At an exoskeleton's ankle, a stepped steel pin passes through a fork and carries a drive's spherical bearing on its thin end. A spacer is needed between fork and bearing.

Distances are from the bearing's inner ring toward the fork.
- Fork face at 13 mm. Its bore is 20 mm.
- Pin: 19.98 mm in diameter up to a shoulder at 3 mm, then 14.98 mm, with a 1.5 mm fillet at the root. The shoulder's edge is chamfered to 19.4 mm.
- A nut on the thin end clamps bearing and spacer against the shoulder with about 10 kN.
- The pin's head bears on the fork's other side. The spacer must stop the pin from sliding out, but may not clamp the fork.
- The eye round the bearing (inside 30 mm on the fork's side, half width 7 mm, centred 8 mm beyond the inner ring's face) tilts up to 15°. With it tilts a retaining ring, 26.5 mm inside, which reaches 5.6 mm from the eye's middle toward the fork.
- Made 40 a year.

The collar has two jobs at different diameters. Inside, a step rests on the pin's shoulder, so the nut's force runs from bearing to pin. Outside the step, a skirt with a 20.1 mm bore slides over the thick part of the pin and ends 12.9 mm from the bearing. That leaves 0.1 mm to the fork: the pin is kept in, and the fork isn't pinched.

The step opens from 15.1 to 18.1 mm in a cone, so it clears the fillet instead of riding up on it. The ring left on the shoulder has only about 38 mm², and 10 kN presses it with about 260 MPa. 6061 would yield there, so it is 7075.

The outside is 24 mm and tapers to 18 mm over the last 3 mm, which makes way for the tilting eye. Every surface is round, and it is turned from bar.

The part in CadQuery (millimetres):

```python
"""Ankle collar."""

import cadquery as cq

SWIVEL_BALL_W = 16
ANKLE_STUD = (0, 46, 0)
PIVOT_D = 20
STUD_D = 15
STUD_FILLET = 1.5
STUD_WASHER = (18, 10.5, 1.6)
STUD_COLLAR_D = 24
STUD_COLLAR_END = 3
FORK_W = 50


def turned(profile):
    """A body of revolution about z, from corners (diameter, z)."""
    return (
        cq.Workplane("XZ")
        .polyline([(d / 2, z) for d, z in profile])
        .close()
        .revolve(360, (0, 0), (0, 1))
    )


def stud_shoulder(stud):
    """How far a pitch pin's full diameter reaches from under its head."""
    return FORK_W / 2 + stud[1] - SWIVEL_BALL_W / 2 - STUD_COLLAR_END


def collar_profiles(stud):
    """A stud collar's outside from the bearing, which it meets on z = 0, and its inside from the fork."""
    end = FORK_W + 0.1 - stud_shoulder(stud) - STUD_COLLAR_END
    bore, mouth = STUD_D + 0.1, STUD_D + 2 * STUD_FILLET + 0.1
    return ([(STUD_WASHER[0], 0), (STUD_COLLAR_D, -STUD_COLLAR_END), (STUD_COLLAR_D, end)],
            [(PIVOT_D + 0.1, end), (PIVOT_D + 0.1, -STUD_COLLAR_END), (mouth, -STUD_COLLAR_END), (bore, STUD_FILLET - STUD_COLLAR_END), (bore, 0)])


stud = ANKLE_STUD

outside, inside = collar_profiles(stud)

result = turned(outside + inside)
```
